This is the skirt of a suction pool cleaner: it seals loosely against floor or wall, sweeps a path at least 350 mm wide, bends through the curve between them, and lets in leaves and grit 6 mm thick with 100 litres of water a minute. Measured from the floor at its centre, it turns freely on a soft foot pad's shoulder, 111.6 mm in diameter, above a sole 128 mm across that lies 6 to 9 mm up and below two stops at 13.8 mm; it must go on and off over that sole by hand. A keel passes 15.5 mm above the floor out to a radius of 185 mm, the whole may be 460 mm wide, and 30,000 a year will work in chlorinated water and sun.

The disc must bend, stretch and slide, so it is injection moulded in TPU of 85 Shore A, flat in two plates. Its 113 mm bore runs with about 0.7 mm of play a side, and stretches 13 % over the 128 mm sole. The hub is 3.4 mm thick in a 4.8 mm track.

At 410 mm it clears the path with room in the width limit. The skin is 2 mm. Sixty radial pleats, in five groups at 4° pitch, let it dish into a curve. Their valleys dip to the floor with 4.2 mm of material to wear, while five panels between the groups arch at least 6.2 mm up to let dirt in. Three ribs under each group keep suction from closing the waterway.

Each panel has an upturned lip and a slit from a 6 mm keyhole to a notch in the rim, so that it can fold over an obstacle. The pleats stay under 15 mm out to the keel's radius; the 16.5 mm lips lie beyond it.

CAD program (FreeCAD, mm):

```python
"""Disc. The soft skirt that suction holds to the floor; it turns freely in the foot pad's track.
Dirt comes in along the pleats' tunnels, and leaves and grit up to 6 mm under the panels."""

import FreeCAD as App
import Part
from FreeCAD import Vector

DISC_R = 205
DISC_BORE_R = 56.5
DISC_TOP = [(DISC_BORE_R, 12.6), (69, 12.6), (70.5, 11.5), (120, 9.2), (121.5, 8.2), (DISC_R, 10.2)]
DISC_UNDER = [(DISC_BORE_R, 9.2), (66, 9.2), (66.5, 6.8), (78, 8.9), (118, 7.1), (122, 6.2), (DISC_R, 8.3)]  # ramp round the sole
TREAD_FROM, TREAD_TO, TREAD_T = 138, 150, 4.2  # the valleys between the pleats dip to the floor, and the panels arch over five mouths
GROUPS, PLEATS, PLEAT_PITCH = 5, 12, 4
PLEAT_ROWS = [(122, 2.3, 7.8), (130, 2.7, 11.2), (142, 3.0, 13.2), (DISC_R + 1, 3.9, 15.8)]  # radius, half width, top
PLEAT_SIDE, PLEAT_CROWN = 1.4, 2.1
LIP_FROM, LIP_TOP, LIP_HALF, LIP_FADE = 194, 16.5, 8.5, 12.5  # the panels' upturned edge; the last two are angles
FIN_FROM, FIN_ANGLE, FIN_T = 173, 5, 1.8
KEYHOLE_AT, KEYHOLE_D, SLIT, NOTCH = 176, 6, 1.5, 6  # the slit opens to a notch in the lip
SKID_FROM, SKID_RAMP, SKID_T = 84, 14, 1.5  # three ribs under each pleat group keep the waterway open against the suction

ORIGIN, AXIS = Vector(0, 0, 0), Vector(0, 0, 1)


def outline(points):
    """A closed wire through (x, z) points at y = 0."""
    corners = [Vector(x, 0, z) for x, z in points]
    return Part.makePolygon(corners + corners[:1])


def turned(shape, angle):
    return shape.rotated(ORIGIN, AXIS, angle)


def ring(points, start=0, angle=360):
    """A profile revolved about Z from the start angle."""
    return turned(Part.Face(outline(points)), start).revolve(ORIGIN, AXIS, angle)


def ruled(sections):
    return Part.makeLoft(sections, True, True)


def pleat_sections(side, crown, past=0):
    """Arches along a pleat, less a wall at the sides and the crown."""
    (r0, w0, t0), (r1, w1, t1) = PLEAT_ROWS[-2:]
    more = past / (r1 - r0)
    sections = []
    for r, half, top in PLEAT_ROWS[:-1] + [(r1 + past, w1 + more * (w1 - w0), t1 + more * (t1 - t0))]:
        half, top = half - side, top - crown
        nose, foot = 0.8 * half, 0.8 * half + 0.12 * (top + 4)
        a, b = Vector(r, -foot, -4), Vector(r, -nose, top - 0.9 * nose)
        c, d = Vector(r, nose, top - 0.9 * nose), Vector(r, foot, -4)
        sections.append(Part.Wire([
            Part.LineSegment(a, b).toShape(),
            Part.Arc(b, Vector(r, 0, top), c).toShape(),
            Part.LineSegment(c, d).toShape(),
            Part.LineSegment(d, a).toShape(),
        ]))
    return sections


def lip_sections(drop, past=0, reach=1):
    """Radial sections of a panel's upturned edge; reach carries its slope on upwards."""
    sections = []
    for angle, rise in ((-LIP_FADE, 0), (-LIP_HALF, 1), (-LIP_HALF / 2, 1), (0, 1), (LIP_HALF / 2, 1), (LIP_HALF, 1), (LIP_FADE, 0)):
        base = DISC_TOP[-1][1] - 1 - drop
        top = base + reach * (0.3 + rise * (LIP_TOP - DISC_TOP[-1][1] + 0.7))
        start = LIP_FROM + 0.7 * drop
        end = start + reach * (DISC_R - 1.5 - LIP_FROM)
        sections.append(turned(outline([(start, -3), (start, base), (end, top), (DISC_R + 2 + past, top), (DISC_R + 2 + past, -3)]), angle))
    return sections


# places are angles about Z
GROUP_HALF = PLEAT_PITCH * (PLEATS - 1) / 2
GROUP_PLACES = [360 * g / GROUPS for g in range(GROUPS)]
PLEAT_PLACES = [group + PLEAT_PITCH * k - GROUP_HALF for group in GROUP_PLACES for k in range(PLEATS)]
PANEL_PLACES = [360 * (g + 0.5) / GROUPS for g in range(GROUPS)]


def valleys(floor, inner, outer):
    """What the valleys of one pleat group dip through, from the skin's two heights down to their floor."""
    profile = [(122.5, inner + 0.4), (TREAD_FROM, floor), (TREAD_TO, floor), (DISC_R - 1.5, outer + 0.4), (DISC_R - 1.5, outer + 1), (122.5, inner + 1)]
    return ring(profile, -GROUP_HALF, 2 * GROUP_HALF)


def disc_upper():
    """All that lies under the disc's upper face."""
    pleat = ruled(pleat_sections(0, 0))

    # the lip's middle is cut off level, and its ends fade into the skin
    fade = lip_sections(0)
    level = Part.makeBox(DISC_R + 10, 80, LIP_TOP + 10, Vector(0, -40, -10))
    middle = ruled(lip_sections(0, reach=1.2)[1:-1]).common(level)
    fin = Part.Face(outline([(FIN_FROM, 0), (FIN_FROM, 9), (DISC_R - 1, LIP_TOP - 0.3), (DISC_R - 1, 0)]))
    fin = fin.translated(Vector(0, -FIN_T / 2, 0)).extrude(Vector(0, FIN_T, 0))
    fins = [turned(fin, way * FIN_ANGLE) for way in (-1, 1)]
    panel = middle.multiFuse([ruled(fade[:2]), ruled(fade[-2:])] + fins).removeSplitter()

    dip = valleys(TREAD_T, DISC_TOP[-2][1], DISC_TOP[-1][1])
    # the seam lies under a pleat
    upper = ring(DISC_TOP[:-1] + [(DISC_R + 3, DISC_TOP[-1][1]), (DISC_R + 3, -5), (DISC_BORE_R - 0.2, -5)], PLEAT_PITCH / 2)
    upper = upper.cut([turned(dip, place) for place in GROUP_PLACES])
    upper = upper.multiFuse([turned(pleat, place) for place in PLEAT_PLACES] + [turned(panel, place) for place in PANEL_PLACES]).removeSplitter()
    # the rim's seam lies in a notch
    upper = upper.common(ring([(0, -6), (DISC_R + 0.2, -6), (DISC_R - 0.2, 20), (0, 20)], PANEL_PLACES[0]))

    # keyhole slits let each panel fold over an obstacle
    keyhole = Part.makeCone(KEYHOLE_D / 2 - 0.2, KEYHOLE_D / 2 + 0.2, 27, Vector(KEYHOLE_AT, 0, -6))
    upper = upper.cut([turned(keyhole, place) for place in PANEL_PLACES])
    side = [(KEYHOLE_AT, SLIT / 2), (LIP_FROM - 1, SLIT / 2), (DISC_R + 1, NOTCH / 2)]
    corners = [Vector(x, y, -6) for x, y in side] + [Vector(x, -y, -6) for x, y in side[::-1]]
    slit = Part.Face(Part.makePolygon(corners + corners[:1])).extrude(Vector(0, 0, 27))
    return upper.cut([turned(slit, place) for place in PANEL_PLACES]).removeSplitter()


def disc_under():
    """The room under the disc, with the pleats' tunnels; it runs on past the rim."""
    past = 12
    tunnel = ruled(pleat_sections(PLEAT_SIDE, PLEAT_CROWN, past / 2))
    lip = ruled(lip_sections(2.4, past / 2))

    sections = []
    for z, start, half in ((0.3, SKID_FROM + SKID_RAMP, SKID_T / 2), (9.5, SKID_FROM, SKID_T / 2 + 0.3)):
        end = TREAD_FROM + 1
        corners = [Vector(start, -half, z), Vector(end, -half, z), Vector(end, half, z), Vector(start, half, z)]
        sections.append(Part.makePolygon(corners + corners[:1]))
    skid = ruled(sections)

    rim = DISC_UNDER[-1][1]
    dip = valleys(0, DISC_UNDER[-2][1], rim)
    room = ring([(0, -20), (0, DISC_UNDER[0][1])] + DISC_UNDER[1:] + [(DISC_R + past, rim + 0.05 * past), (DISC_R + past, -20)])
    # the seam lies under a skid; past the skid's end, a piece without a seam spans the two middle pleats
    middle = (TREAD_FROM + TREAD_TO) / 2
    gap = ring([(middle, -21), (DISC_R + past + 1, -21), (DISC_R + past + 1, 20), (middle, 20)], -PLEAT_PITCH / 2, PLEAT_PITCH)
    under = room.cut(gap).fuse(turned(room, 180).common(gap)).removeSplitter()

    under = under.cut([turned(dip, place) for place in GROUP_PLACES]).removeSplitter()
    under = under.multiFuse([turned(tunnel, place) for place in PLEAT_PLACES] + [turned(lip, place) for place in PANEL_PLACES]).removeSplitter()
    skids = [turned(skid, place + k * (GROUP_HALF - PLEAT_PITCH / 2)) for place in GROUP_PLACES for k in (-1, 0, 1)]
    return under.cut(skids).removeSplitter()


result = disc_upper().cut(disc_under()).removeSplitter()
Part.show(result)
```
